The turret joins our milling machine's ram to its column and swivels it half round for arbor work. Datum: column top and swivel axis.

The column has a 200 mm bore, 14 mm deep, and a ring T-slot of 180 mm radius for M16 bolts. The ram's underside lies 66 mm up. It is 300 mm wide, with a 55 degree dovetail, 200 mm wide at the root and 22 mm deep. Guide it from 335 mm ahead to 235 mm behind the axis. Its right flank needs 10 mm, measured level, for a gib, pressed by two M10 screws 54 mm up, 210 mm ahead and 145 mm behind.

A pinion, 46 mm across and 24 mm wide, moves the ram: axis 273 mm ahead, 28 mm up, 26 mm shaft to the right, 18 mm end reaching 42 mm to the left. An M10 screw through the left flank, 54 mm up and 85 mm ahead, reaches into a groove in the ram and stops its travel.

Worst load: 8 kN sideways, 917 mm from the axis. Small angles must be readable. A 500 mm radius is free. 200 a year.

The side load decides the clamping. It twists the turret with 8 kN x 0.917 m = 7.3 kN m. Four M16 bolts at 180 mm radius hold this by friction of 0.15 if each pulls 68 kN, or 433 MPa, which suits class 8.8. They stand beside the 300 mm wide slide, with 5 mm between it and their spot faces, so a spanner reaches them from above.

A spigot of 199.95 mm, 12 mm deep, centres the turret. The plate on the column is 35 mm thick. The dovetail groove is 24 mm deep, 2 mm more than the ram's, so the ram rests on the wide lands on top. A slot in the middle takes the pinion. To the right of it, a plain floor would leave only 1 mm of iron over the 26 mm bore of the pinion's shaft, and it would break up under the cutter. So the floor over this bore is 4 mm deeper, 60 mm wide, from the slot to the right flank. That opens the bore cleanly, and leaves the shaft 22 mm of full bore at its right end. It takes a 60 mm dovetail cutter whose neck is 20 mm at most, as it goes 19 mm under the flank. The 150 mm hole round the axis saves 7 kg.

I sand-cast it in iron, which suits 200 a year from a wooden pattern, and stress-relieve it before the ways are milled and scraped. The rim carries lines one degree apart, 20 to each side. The column's rim below them is plain, and without a mark there no angle can be read. So I ask the column's designer for one line under the turret's zero, on the right, 0.3 mm deep and 14 mm long from the top edge down.

The part in CadQuery (millimetres):

```python
"""Turret. z = 0 is the floor, 1612 below the column's top; y = 0 lies 335 ahead of the swivel axis, and y runs to the back."""

import math
import cadquery as cq

CLEAR = {3: 3.4, 4: 4.5, 5: 5.5, 6: 6.6, 8: 9, 10: 11, 12: 13.5, 16: 17.5, 20: 22}
RUN = 0.05
DOVETAIL = 1 / math.tan(math.radians(55))
WAY_PLAY = 0.03
COLUMN_HALF = 195
SHOULDER_Y = 105
COLUMN_BACK = 570
COLUMN_TOP = 1612
WAY_HALF = 147
TURRET_Y, TURRET_R, TURRET_FLANGE, TURRET_BOLT_R, TURRET_SPIGOT = 335, 210, 1645, 180, (200, 14)
TURRET_BOLT_ANGLES = (-16, 16, 164, 196)
TURRET_BOLTS = [
    (TURRET_BOLT_R * math.cos(math.radians(a)), TURRET_Y + TURRET_BOLT_R * math.sin(math.radians(a)))
    for a in TURRET_BOLT_ANGLES
]
RAM_HALF = 150
RAM_Z = (1678, 1842)
RAM_WAY_HALF = 100
RAM_WAY_DEEP = 22
RAM_PINION_Y = 62
RAM_PINION_Z = 1640
RAM_PINION = (RAM_PINION_Y, RAM_PINION_Z)
RAM_LOCKS, RAM_STOP_Y = [(y, 1666) for y in (125, 480)], 250
RAM_STOP, RAM_STOP_SUNK = (RAM_STOP_Y, 1666), 20
RAM_OILERS, RAM_OIL_Y = [(x, RAM_PINION_Z) for x in (-133, 133)], 22
RAM_GIB_SIZE = (8, 22)


def bored(body, plane, points, start, *steps):
    """The body with bores from start, in steps of (diameter, up to), along the plane's normal."""
    for d, end in steps:
        tool = cq.Workplane(plane).workplane(offset=start).pushPoints(points).circle(d / 2).extrude(end - start)
        body, start = body.cut(tool), end
    return body


def engraved_line(radius, angle):
    """The section of a vee, 0.3 deep, in a round face."""
    c, s = math.cos(math.radians(angle)), math.sin(math.radians(angle))
    corners = [(radius - 0.3, 0), (radius + 0.2, -0.5), (radius + 0.2, 0.5)]
    return [(u * c - v * s, u * s + v * c) for u, v in corners]


def ticks(body, radius, length, angles, origin):
    """Engraved lines on a round scale; each fifth is longer."""
    for long, chosen in ((length, angles[::5]), (0.6 * length, [a for k, a in enumerate(angles) if k % 5])):
        lines = cq.Workplane("XY", origin=origin)
        for angle in chosen:
            lines = lines.polyline(engraved_line(radius, angle)).close()
        body = body.cut(lines.extrude(long))
    return body


TURRET_OUTLINE = [
    (WAY_HALF, 0), (WAY_HALF, SHOULDER_Y), (COLUMN_HALF, SHOULDER_Y), (COLUMN_HALF, COLUMN_BACK),
    (-COLUMN_HALF, COLUMN_BACK), (-COLUMN_HALF, SHOULDER_Y), (-WAY_HALF, SHOULDER_Y), (-WAY_HALF, 0),
]
TURRET_SPOT_FACE = 36
TURRET_SEAT = (0, TURRET_Y, COLUMN_TOP)
TURRET_THICK = TURRET_FLANGE + 2 - COLUMN_TOP

# flange
turret = (
    cq.Workplane("XY", origin=(0, 0, COLUMN_TOP))
    .polyline(TURRET_OUTLINE).close()
    .extrude(TURRET_THICK)
    .edges("|Z and (not (>X or <X)) and (not <Y)").fillet(6)
    .edges("|Z and (>X or <X)").fillet(10)
)
turret = turret.union(cq.Workplane("XY", origin=TURRET_SEAT).circle(TURRET_R).extrude(TURRET_THICK))

# slide, pinion boss and spigot
slide = (
    cq.Workplane("XY", origin=(0, COLUMN_BACK / 2, RAM_PINION_Z))
    .rect(2 * RAM_HALF, COLUMN_BACK)
    .extrude(RAM_Z[0] - RAM_PINION_Z)
    .edges("|Z").fillet(4)
)
boss = cq.Workplane("YZ").workplane(offset=140).pushPoints([RAM_PINION]).circle(26).extrude(RAM_HALF + 6 - 140)
spigot = cq.Workplane("XY", origin=TURRET_SEAT).circle((TURRET_SPIGOT[0] - RUN) / 2).extrude(-12)
turret = turret.union(slide).union(boss).union(spigot)
turret = bored(turret, "XY", [(0, TURRET_Y)], COLUMN_TOP - 12, (150, COLUMN_TOP + 50))

# dovetail way for the ram and its gib
deep = RAM_WAY_DEEP + 2
top = RAM_WAY_HALF + WAY_PLAY
foot = top + deep * DOVETAIL
gib = RAM_GIB_SIZE[0] + 2
ram_way = (
    cq.Workplane("XZ")
    .polyline([(-top, RAM_Z[0]), (-foot, RAM_Z[0] - deep), (foot + gib, RAM_Z[0] - deep), (top + gib, RAM_Z[0])])
    .close()
    .extrude(-COLUMN_BACK)
)
turret = turret.cut(ram_way)

# pinion pocket and bore
pinion_pocket = (
    cq.Workplane("XY", origin=(0, RAM_PINION_Y, COLUMN_TOP))
    .rect(2 * 12.1, 2 * 28)
    .extrude(RAM_Z[0] - COLUMN_TOP)
    .edges("|Z").fillet(5)
)
turret = turret.cut(pinion_pocket)
turret = bored(turret, "YZ", [RAM_PINION], -45, (18, 0), (26, RAM_HALF), (43, RAM_HALF + 6))

# relief in the groove's floor, which would leave only 1 of iron over the shaft's bore; its sides slant as the dovetail cutter's
relief_wide, relief_deep, relief_end = 60, 4, 129  # it ends under the right flank
narrower = 2 * relief_deep * DOVETAIL
relief = (
    cq.Workplane("XY", origin=(relief_end / 2, RAM_PINION_Y, RAM_Z[0] - deep - relief_deep))
    .slot2D(relief_end, relief_wide)
    .workplane(offset=relief_deep)
    .slot2D(relief_end - narrower, relief_wide - narrower)
    .loft(ruled=True)
)
turret = turret.cut(relief)

# bolts, locks, stop and oilers
turret = bored(
    turret, "XY", TURRET_BOLTS, COLUMN_TOP, (CLEAR[16], TURRET_FLANGE), (TURRET_SPOT_FACE, TURRET_FLANGE + 2)
)
turret = bored(turret, "YZ", RAM_LOCKS, RAM_HALF - 48, (10, RAM_HALF))
turret = bored(turret, "YZ", [RAM_STOP], -RAM_HALF, (17, -RAM_HALF + RAM_STOP_SUNK), (10, -RAM_HALF + 48))
turret = bored(turret, "XZ", RAM_OILERS, -RAM_OIL_Y - 4, (5, -9), (6, -1), (14, 2))
turret = bored(turret, "XY", [(x, RAM_OIL_Y) for x, _ in RAM_OILERS], RAM_PINION_Z, (3, RAM_Z[0]))  # oil ways to the ram's slide
turret = ticks(turret, TURRET_R, 14, range(-20, 21), TURRET_SEAT)

result = turret
```
